- Two upright guides for a router's spindle slide; 1,600 pieces a year.
- Bottom plate: blind round seat 4 mm deep, with a screw hole for M6 from below.
- Top plate: 15 mm thick, 163 mm above the bottom plate, with a round bore right through. It goes on last, over both shafts.
- A motor mount lies flat on the top plate and partly covers these bores.
- The slide runs on standard ball bushes, at most 28 mm outside diameter, two on each shaft with centres 37 mm apart.
- Load: in a hard plunge these two bushes push opposite ways with about 1,120 N each.
- Coolant spray. No grinding in the shop.

The bushes roll on the shaft itself, so it must be hard and ground, and I buy it that way with hard chrome for the spray. The shop saws, faces and taps.

A 28 mm bush fits a 16 mm shaft. The plunge is a couple of 1,120 x 37 = 41 N m. With the slide at the top of its travel, that bends the shaft with about 26 N m, or 65 MPa, which hardened steel carries easily.

Only the lower end is tapped, M6 and 17 mm deep. One screw draws the shaft onto its seat and fixes its height. The upper end stays plain, so the top plate slides over it and holds it sideways without a second stop to fight the first.

The length is 4 + 163 + 15 - 1 = 181 mm. That last millimetre keeps the end below the top face, where a proud shaft would tilt the motor mount. Both ends have a 0.5 mm chamfer for the bushes and bores.

The model, in OpenSCAD:

```openscad
// Z shaft.

$fn = 96;
eps = 0.01;

PITCH = [[2, 0.4], [3, 0.5], [4, 0.7], [5, 0.8], [6, 1], [8, 1.25]];  // ISO metric coarse
RUN_OUT = 3;  // pitches drilled below a blind thread
LEAD_IN = 0.5;  // chamfer on both ends of the shaft; its seats in the two plates are bored H7, for shafts as sold
PLATE = 15;  // all frame plates
SEAT_DEEP = 4;
SHAFT_THREAD_DEEP = 17;
CARRIAGE_LOW = -100;
CARRIAGE_HIGH = 63;
Z_SPAN = CARRIAGE_HIGH - CARRIAGE_LOW;
Z_SHAFT_D = 16;
Z_SHAFT_SCREW = 6;
Z_SHAFT_L = Z_SPAN + SEAT_DEEP + PLATE - 1;

// Threaded hole, going up from z = 0.
module tapped(size, deep) {
    pitch = lookup(size, PITCH);
    translate([0, 0, -eps])
        cylinder(d = size, h = deep + eps);
    translate([0, 0, -eps])
        cylinder(d = size - pitch, h = deep + RUN_OUT * pitch + eps);
}

module shaft(d, length, screw) {
    r = d / 2;
    difference() {
        // hard-chromed and ground to g6 as sold
        rotate_extrude()
            polygon([
                [0, 0],
                [r - LEAD_IN, 0],
                [r, LEAD_IN],
                [r, length - LEAD_IN],
                [r - LEAD_IN, length],
                [0, length]
            ]);
        tapped(screw, SHAFT_THREAD_DEEP);
    }
}

shaft(Z_SHAFT_D, Z_SHAFT_L, Z_SHAFT_SCREW);
```
